An air cylinder inside a robot's billet tong works the jaw. This part fixes it in the housing.

- Datum: the cylinder's axis.
- The housing is a steel trough, 284 wide inside, with its floor 112 below the axis and inner bends of radius 8. Its walls end 95 above.
- The cylinder's front face is 178 square, with four M12 threads on a 142 square, 24 deep. Its 40 mm rod points forward.
- It is lowered in from above with the rod in place, and must come out the same way.
- At each grip the jaw pulls the rod forward with 11.3 kN, half a million times a year. Opening pushes the other way, against little resistance.
- Screws can be reached only from the front.
- 300 a year.

The gripping force presses the cylinder forward. So I put a plate ahead of it, where the face takes the load. The screws locate, hold back the light opening stroke and keep the slotted plate flat on the face.

It is 15 mm S235, laser-cut and welded to walls and floor. At 10 mm, if the walls alone carried it, each side would bend by 5.65 kN × 53 mm on a section of 201 × 10, about 90 MPa. The floor weld doesn't lower that. It lies 112 below the load, so the plate tips forward about it, and up to 150 MPa comes on the top edge. The toe of a fillet weld stands some 80 MPa for two million grips, but 150 MPa for only 300,000, about seven months. So 10 mm is too thin. 15 mm brings 67 MPa, good for about seven years, and still clears by 1 mm the clevis on the rod, which comes back to 16 ahead of the cylinder's face. With so many grips, the weld toes are what I would inspect first.

The rod is already in the cylinder, so a closed hole would not let it in. A slot 48 wide runs from the axis up through the top edge and leaves 4 mm on each side of the rod.

Four 13.5 holes take M12 x 35 screws from the front, which go 20 into the cylinder's threads. As the plate bends, it pries at the upper two with about 10 kN each, so all four are tightened fully. The lower corners are cut off by 12 to clear the trough's bends, and the top ends level with the cylinder.

CAD program (build123d, mm):

```python
"""Bulkhead. The cylinder's rod drops into its slot from above.

z is the cylinder's axis and runs forward from its front face; x points down.
"""

from build123d import *

FLANGE_X = 215                      # wrist centre to the tool flange's face
CLEARANCE = {3: 3.4, 4: 4.5, 5: 5.5, 6: 6.6, 8: 9, 10: 11, 12: 13.5, 16: 17.5, 20: 22}
ADAPTER_H, INSULATOR_H = 25, 10

class TONG:
    rear, front, half, low, high = FLANGE_X + ADAPTER_H + INSULATOR_H, 625, 148, -118, 98
    plate, wall, roof, slot, notch, bend = 12, 6, 66, 502, -96, 8


class CYLINDER:  # compact
    bore, side, length, stroke, bolts, screw, rod = 160, 178, 121, 30, 142, 12, 40
    shoulder, ports, port, z, opening, driver = 16, (17, 30), 16.7, 0, 48, 13


BULKHEAD_T = 15                     # the rod's clevis comes back to 16


def four(w, h, at=Location()):
    return [at * Pos(x * w / 2, y * h / 2) for x, y in ((1, 1), (-1, 1), (-1, -1), (1, -1))]


def outline(corners, radius=0, plane=Plane.XY):
    """A sketch through corners, which are rounded by a radius: the one for all, or their own as a third number."""
    with BuildSketch(plane) as sketch:
        Polygon(*[corner[:2] for corner in corners], align=None)
        for x, y, r in ((*corner, radius)[:3] for corner in corners):
            if r:
                fillet(sketch.vertices().sort_by_distance((x, y))[0], r)
    return sketch.sketch


CYLINDER_AT = Pos(-CYLINDER.z, 0)

low, half, top = -TONG.low - TONG.wall, TONG.half - TONG.wall, -CYLINDER.z - CYLINDER.side / 2
with BuildPart() as plate:
    with BuildSketch():
        add(outline([(top, -half), (low - 12, -half), (low, 12 - half), (low, half - 12), (low - 12, half), (top, half)]))
        SlotCenterPoint((top, 0), (-CYLINDER.z, 0), CYLINDER.opening, mode=Mode.SUBTRACT)
        with Locations(*four(CYLINDER.bolts, CYLINDER.bolts, CYLINDER_AT)):
            Circle(CLEARANCE[CYLINDER.screw] / 2, mode=Mode.SUBTRACT)
    extrude(amount=BULKHEAD_T)

result = plate.part
```
